- Joins a robot's forearm tube to its first wrist joint, on one axis.
- Datum: the tube's end face.
- Tube: 67 mm bore, 75 mm outside, to be bonded over a 26 mm lap. Four M4 screws come in radially 13 mm behind the datum, at 45° to the pin named below.
- Wrist socket: mouth 24 mm in front of the datum, 62 mm in diameter, 11.5 mm deep. Six radial M4 screws and one 4 mm radial pin, 5.5 mm inside the mouth; the pin sits midway between two screws.
- An O-ring in the socket's floor, in a groove from 54.2 to 59.8 mm in diameter, needs a flat end to press it.
- A 4 mm cable bundle passes through.
- Bending up to 45 N·m; rain. 20 a year.

All faces are round about one axis, so the adapter is turned from 6061 bar in two chuckings, and its threads and pin hole are cut in a jig.

The rear plug is 66.8 mm across, which leaves 0.1 mm all round for adhesive, and 26 mm long. A 75 mm shoulder stops the tube flush; from there the outside tapers to 68 mm at the wrist.

The front spigot is 61.9 mm across and 11.3 mm long, 0.2 mm short of the socket's floor, so the shoulder seats first and the end squeezes the O-ring. Its bore is 48 mm, which keeps the end face under the whole groove and gives 7 mm of wall for the M4 threads. Behind it the bore opens to 55 mm to save mass, with 5.9 mm of thread left in the plug. Bending stress at the spigot, across its holes, is 45,000 / 12,200 = 4 MPa.

CAD program (FreeCAD, mm):

```python
"""Wrist adapter. The plug's rear end is z = 0, the tube's end face (the datum) lies on z = 26, and the wrist is toward +z."""

import math
import FreeCAD as App
import Part
from FreeCAD import Vector

FOREARM_D = 75
FOREARM_BORE = 67
LAP = 26
LAP_BORE = 55
LAP_SCREWS = 4
ADAPTER_L, ADAPTER_END, ADAPTER_BORE = 24, 68, 48
GRIP = 0.02
SPIGOT_PLAY = 0.09
SPIGOT_GAP = 0.2


class SMALL:
    spigot, socket, link_screw = 62, 11.5, (4, 10)
    link_n, link_at, link_pin = 6, 5.5, (4, 10)
    spigot_l = socket - SPIGOT_GAP


def polar(radius, angle):
    return radius * math.cos(math.radians(angle)), radius * math.sin(math.radians(angle))


def ring_of(pcd, count, start=0.5):
    """Evenly spaced points of a bolt circle, the first one so many steps off +x."""
    return [polar(pcd / 2, (k + start) * 360 / count) for k in range(count)]


def half_section(*points):
    """The half section of a round piece through (diameter, z) or (diameter, z, chamfer)."""
    spots, outline = [Vector(p[0] / 2, 0, p[1]) for p in points], []
    for k, (spot, point) in enumerate(zip(spots, points)):
        beside = (spots[k - 1], spots[(k + 1) % len(spots)])
        outline += [spot + (other - spot).normalize() * point[2] for other in beside] if len(point) > 2 else [spot]
    return Part.Face(Part.makePolygon(outline + outline[:1]))


def round_about(count, diameter, z):
    """Places on a cylinder's skin."""
    return [Vector(x, y, z) for x, y in ring_of(diameter, count)]


def spigot_threads(j, shoulder):
    return round_about(j.link_n, j.spigot, shoulder + j.link_at)


def spigot_pin(j, shoulder):
    """Between two screws a radial pin stands in each spigot: it clocks the joint and takes its torque."""
    return Vector(j.spigot / 2, 0, shoulder + j.link_at)


def lap_places(diameter):
    """The screws of a bonded lap that starts on z = 0."""
    return round_about(LAP_SCREWS, diameter, LAP / 2)


def radial_hole(place, radius, depth):
    """A drill from a place on the skin straight toward the z axis."""
    return Part.makeCylinder(radius, depth, place, Vector(-place.x, -place.y, 0))


j, shoulder = SMALL, LAP + ADAPTER_L
end, plug = shoulder + j.spigot_l, FOREARM_BORE - 0.2
section = half_section(
    (LAP_BORE, 0, 0.5), (plug, 0, 0.8), (plug, LAP), (FOREARM_D, LAP), (FOREARM_D, LAP + 4), (ADAPTER_END, shoulder),
    (j.spigot - SPIGOT_PLAY, shoulder), (j.spigot - SPIGOT_PLAY, end, 0.8),
    (ADAPTER_BORE, end, 0.5), (ADAPTER_BORE, shoulder - 6), (LAP_BORE, shoulder - 12),
)
adapter = section.revolve(Vector(0, 0, 0), Vector(0, 0, 1), 360)

spigot_depth = (j.spigot - ADAPTER_BORE) / 2 + 1
holes = [radial_hole(p, 2, (FOREARM_BORE - LAP_BORE) / 2 + 1) for p in lap_places(FOREARM_BORE)]
holes += [radial_hole(p, j.link_screw[0] / 2, spigot_depth) for p in spigot_threads(j, shoulder)]
holes.append(radial_hole(spigot_pin(j, shoulder), (j.link_pin[0] - GRIP) / 2, spigot_depth))

result = adapter.cut(holes)
Part.show(result)
```
